The lid closes the rear of a 120 mm dust drum and carries the motor of a rotating brush. x is rearward from the drum's rear face; y and z are from its axis, z up and y to the left as seen from behind.

- Spindle: 21.9 mm, fixed, on the axis.
- Drum: motor bay open above z 13; inserts for M3 at radius 55 (16°, 60°, 120°, 164° from y) and radius 42 (235°, 305°).
- Brush motor: in the bay at y 35.9, z 26.1; boss 7, two M3 17 apart, square to the radius.
- Gears: 70 mm on the axis, x 8 to 15; 23.75 mm on the motor, with a set screw. The brush's beam turns behind them, from x 16. Keep fingers and bristles out.
- Air: from a turning 60 mm hub, rim at x 4.3, round which a felt ring is glued to you, into the drum at z −20.
- Vacuum motor: 36 mm, at z 39, ends at x −6; hold it forward, on a foam ring that is then squeezed from 3 mm to 2, and from turning. Outlets 8 mm, at radius 12.

Ten a year.

Lid, motor mount and gear guard are one piece of sintered PA12. The seats for spindle and motor boss are reamed in one jig, which fixes the gears' 44.4 mm spacing whatever the print does.

The lid is 3 mm thick. Above, it follows the drum and closes the bay; below, it shrinks to the gear guard's circle and two arms to the lower screws. The guard is a 1.6 mm wall round both gears, about 1.25 mm clear of their teeth, and ends at x 16, 1 mm behind the large gear. A 3.5 mm hole in it passes the key to the pinion's set screw.

A wall alone would leave the guard open behind: the pinion turns 1.5 mm inside its mouth, and beside the mesh a gap of 3 mm leads into the teeth, so fingertips and loose bristles could still get in. The guard therefore takes a cover of 1.2 mm stainless sheet over both gears, from radius 31 outward, since a bristle that drops between the large gear's teeth anywhere is carried into the mesh. The 1 mm left open round the hub bares only the gear's solid rim, as its teeth begin at radius 32.2.

The cover is a separate piece, cut to the outline of guard and bosses and parted through the axis at 115° and 295° from y. Its two halves are slid in from the sides once the hub is in place. With the beam turned aside, each is screwed flush to two 6 mm bosses on the guard, by countersunk 2.2 x 6.5 tapping screws.

The brush's designer is asked to move the beam's front face back from x 16 to x 18. The cover ends at x 17.2, so the beam then passes it by 0.8 mm; a beam left at x 16 would rub on the guard, so the two parts must change together.

Air comes through an oval port, 34 x 9 mm, at z −20, inside the felt ring.

A 2 mm blade stands forward from the lid by 6 mm and presses on the vacuum motor's end. Two tongues on the blade reach 3 mm into two of the outlets and stop it from turning, so that motor needs no screws.

CAD program (CadQuery, mm):

```python
"""Tail lid. Here x runs forward, against the brief's, and the drum's rear face is at x -120; y and z are as in the brief."""

from math import cos, radians, sin, sqrt
import cadquery as cq

CLEAR = {2: 2.4, 2.2: 2.6, 2.5: 2.9, 3: 3.4, 4: 4.5, 6: 6.6}
PILOT = {2.2: 1.7, 2.9: 2.3}
LEAD_IN = 0.4
GEARMOTORS = {25: dict(gearbox=21, can=31, pitch=17, screw=3, shaft=12.5), 20: dict(gearbox=19, can=25, pitch=15, screw=2.5, shaft=11.5)}
MOTOR_SHAFT_D = 4
MOTOR_BOSS_D = 7
MOTOR_SEAT_D = MOTOR_BOSS_D + 0.1
BRUSH_MODULE, BRUSH_PINION_TEETH, BRUSH_GEAR_TEETH, BRUSH_PINION_W = 1.25, 17, 54, 6
PINION_HUB_L = 5
SPINDLE_FIT_D = 22
TAIL_R = 60
TAIL_L = 120
BAY_X = -64
BAY_FLOOR_Z = 13
BLOWER = (0, 39)
BLOWER_D = 36
BLOWER_L = 48
BLOWER_OUTLET_R = 12
BLOWER_OUTLET_D = 8
BLOWER_X = BAY_X - 2
LID_T = 3
PORT_Z = -20
PORT_SIZE = (34, 9)
LID_X = -TAIL_L - LID_T
BRUSH_MOTOR_ANGLE, BRUSH_MOTOR_R = 36, BRUSH_MODULE * (BRUSH_PINION_TEETH + BRUSH_GEAR_TEETH) / 2
BRUSH_GEAR_X = (-135, -128)


def polar(r, angle, centre=(0, 0)):
    return centre[0] + r * cos(radians(angle)), centre[1] + r * sin(radians(angle))


def section(x):
    return cq.Workplane("YZ", origin=(x, 0, 0))


def discs(a, b, d, *centres):
    return section(a).pushPoints(centres or [(0, 0)]).circle(d / 2).extrude(b - a)


def seat(mouth, floor, d, centre=(0, 0)):
    """Bore with a lead-in at the mouth."""
    lead_in = cq.Solid.makeCone(d / 2 + LEAD_IN, d / 2, LEAD_IN, cq.Vector(mouth, *centre), cq.Vector(-1, 0, 0))
    return discs(floor, mouth, d, centre).union(cq.Workplane(obj=lead_in))


BRUSH_PINION = (BRUSH_MODULE, BRUSH_PINION_TEETH, BRUSH_PINION_W, 11, PINION_HUB_L, MOTOR_SHAFT_D, 3, BRUSH_PINION_W + PINION_HUB_L / 2)
LID_SCREW_ANGLES = (235, 305)
LID_SCREWS = [*(polar(TAIL_R - 5, angle) for angle in (16, 60, 120, 164)), *(polar(42, angle) for angle in LID_SCREW_ANGLES)]
COVER_SCREWS = [polar(39, angle) for angle in range(70, 360, 90)]  # clear of the pinion and of the lid's screws
BRUSH_MOTOR_AT = polar(BRUSH_MOTOR_R, BRUSH_MOTOR_ANGLE)
BRUSH_PINION_X = BRUSH_GEAR_X[0] + 0.5

gearmotor, guard_x, guard_wall, blower_end = GEARMOTORS[25], BRUSH_GEAR_X[0] - 1, 1.6, BLOWER_X - BLOWER_L  # the guard holds its cover 1 mm off the gear
gear_room, pinion_room = (BRUSH_MODULE * (count + 2) + 2.5 for count in (BRUSH_GEAR_TEETH, BRUSH_PINION_TEETH))
rooms = ((gear_room, (0, 0)), (pinion_room, BRUSH_MOTOR_AT))

lid_low = BAY_FLOOR_Z - 4
lid_half = sqrt(TAIL_R**2 - lid_low**2)
lid = section(LID_X).moveTo(-lid_half, lid_low).threePointArc((0, TAIL_R), (lid_half, lid_low)).close().extrude(LID_T)
for angle in LID_SCREW_ANGLES:
    lid = lid.union(section(LID_X).center(*polar(21, angle)).slot2D(42 + 10, 10, angle).extrude(LID_T))
for d, centre in rooms:
    lid = lid.union(discs(guard_x, -TAIL_L, d + 2 * guard_wall, centre))
lid = lid.union(discs(guard_x, -TAIL_L, 6, *COVER_SCREWS))  # two bosses for each half of the sheet cover
for d, centre in rooms:
    lid = lid.cut(discs(guard_x, LID_X, d, centre))
lid = lid.cut(discs(guard_x, guard_x + 6, PILOT[2.2], *COVER_SCREWS))
lid = lid.union(discs(LID_X - LID_T, LID_X, SPINDLE_FIT_D + 4))

# A blade presses the vacuum motor on its seal, and keys it by two of its outlets.
lid = lid.union(section(-TAIL_L).center(*BLOWER).rect(2, BLOWER_D - 2).extrude(blower_end + TAIL_L))
lid = lid.union(
    section(blower_end)
    .pushPoints([(BLOWER[0], BLOWER[1] + side * BLOWER_OUTLET_R) for side in (-1, 1)])
    .rect(2, BLOWER_OUTLET_D - 0.8)
    .extrude(3)
)

lid = lid.cut(seat(-TAIL_L, guard_x, SPINDLE_FIT_D))
lid = lid.cut(seat(-TAIL_L, LID_X, MOTOR_SEAT_D, BRUSH_MOTOR_AT))
lid = lid.cut(section(LID_X).center(0, PORT_Z).slot2D(*PORT_SIZE).extrude(LID_T))
motor_screws = [polar(side * gearmotor["pitch"] / 2, BRUSH_MOTOR_ANGLE + 90, BRUSH_MOTOR_AT) for side in (-1, 1)]
lid = lid.cut(discs(LID_X, -TAIL_L, CLEAR[3], *LID_SCREWS, *motor_screws))

# for the key to the pinion's set screw
key_plane = cq.Plane(
    origin=(BRUSH_PINION_X + BRUSH_PINION[-1], *BRUSH_MOTOR_AT),
    xDir=(1, 0, 0),
    normal=(0, *polar(1, BRUSH_MOTOR_ANGLE)),
)
lid = lid.cut(cq.Workplane(key_plane).circle(3.5 / 2).extrude(TAIL_R + 1 - BRUSH_MOTOR_R))

result = lid
```
